We need the plate that ions strike in a sputter ion pump; the metal they knock off is what binds the gas. Two plates, one each side of a block of anode cells 80.4 mm wide and 216 mm high, make an element with two brackets between them. Take the plate's centre as datum.

The brackets are 46 mm wide, take M3 screws at ±32 mm across and ±119.1 mm up, and have parts reaching to ±128.4 mm. The element stands on its plates in a pocket 52.3 mm wide and 260.5 mm high, and must pass a 100 mm round bore endways. A spring toe, 1.21 mm thick, enters one side edge 30 mm above centre and presses down with 28 N. Fitters drag the 1 kg element out with a hook, which has to pull low down or it tips. Ultra-high vacuum, 450 °C. Quantity: 2,000 a year.

Titanium does the pumping, so grade 2 sheet is the material, and a flat laser-cut plate is all the shape it needs.

At 84 mm wide it covers the cells with 1.8 mm to spare each side. At 1.9 mm thick, two plates on the 46 mm brackets make 49.8 mm. The diagonal is then 97.7 mm, through a 100 mm bore, and the pocket keeps 2.5 mm of play. The height of 258.2 mm lets the plates stand on the floor with the brackets' parts clear of it.

Four countersinks keep the screw heads flush, so nothing catches on the pocket wall. A slot 3 mm high and 4 mm deep in each side edge takes the spring toe; having both lets one part serve either side. Two 5 mm eyes, 94 mm below centre, take the hook.

CAD program (OpenSCAD, mm):

```openscad
// Cathode.

$fn = 96;

STRIP_T = 1.21;
SHIELD_T = 0.46;
M3_CLEAR = 3.4;
CELL_D = 18;
ROWS = 12;
RAIL_Z = ROWS * CELL_D / 2;
STANDOFF_L = 11;
POST_H = STANDOFF_L + 2 * SHIELD_T;
SPRING_L = 8.5;
BRACKET_HOLE = 7.5;
BRACKET_Z = RAIL_Z + 2 * STRIP_T + POST_H + SPRING_L / 2;
CATHODE_W = 84;
CATHODE_H = 2 * (BRACKET_Z + 2.5);
CATHODE_T = 1.9;
CATHODE_PITCH = 64;
COUNTERSINK_D = 6;
CORNER_R = 2;
EYE_D = 5;  // a hook in these low eyes slides the element without tipping it
EYE_PITCH = 73;
EYE_Z = -94;
SLOT_Z = 30;  // above the cathode's middle
SLOT_H = 3;
SLOT_DEPTH = 4;
eps = 0.01;

module cathode_holes() {
    for (x = [-1, 1], y = [-1, 1])
        translate([x * CATHODE_PITCH / 2, y * (BRACKET_Z - BRACKET_HOLE), 0])
            children();
}

// through hole with a 90 degree countersink, its mouth at z = 0
module countersink_hole(d, sink_d, depth) {
    rotate_extrude()
        polygon([
            [0, -depth - eps],
            [d / 2, -depth - eps],
            [d / 2, -(sink_d - d) / 2],
            [sink_d / 2 + eps, eps],
            [0, eps]
        ]);
}

module cathode_profile() {
    difference() {
        offset(r = CORNER_R)
            square([CATHODE_W - 2 * CORNER_R, CATHODE_H - 2 * CORNER_R], center = true);
        for (side = [-1, 1]) {
            translate([side * CATHODE_W / 2, SLOT_Z])
                square([2 * SLOT_DEPTH, SLOT_H], center = true);
            translate([side * EYE_PITCH / 2, EYE_Z])
                circle(d = EYE_D);
        }
    }
}

module cathode() {
    difference() {
        linear_extrude(CATHODE_T)
            cathode_profile();
        translate([0, 0, CATHODE_T])
            cathode_holes()
                countersink_hole(M3_CLEAR, COUNTERSINK_D, CATHODE_T);
    }
}

cathode();
```
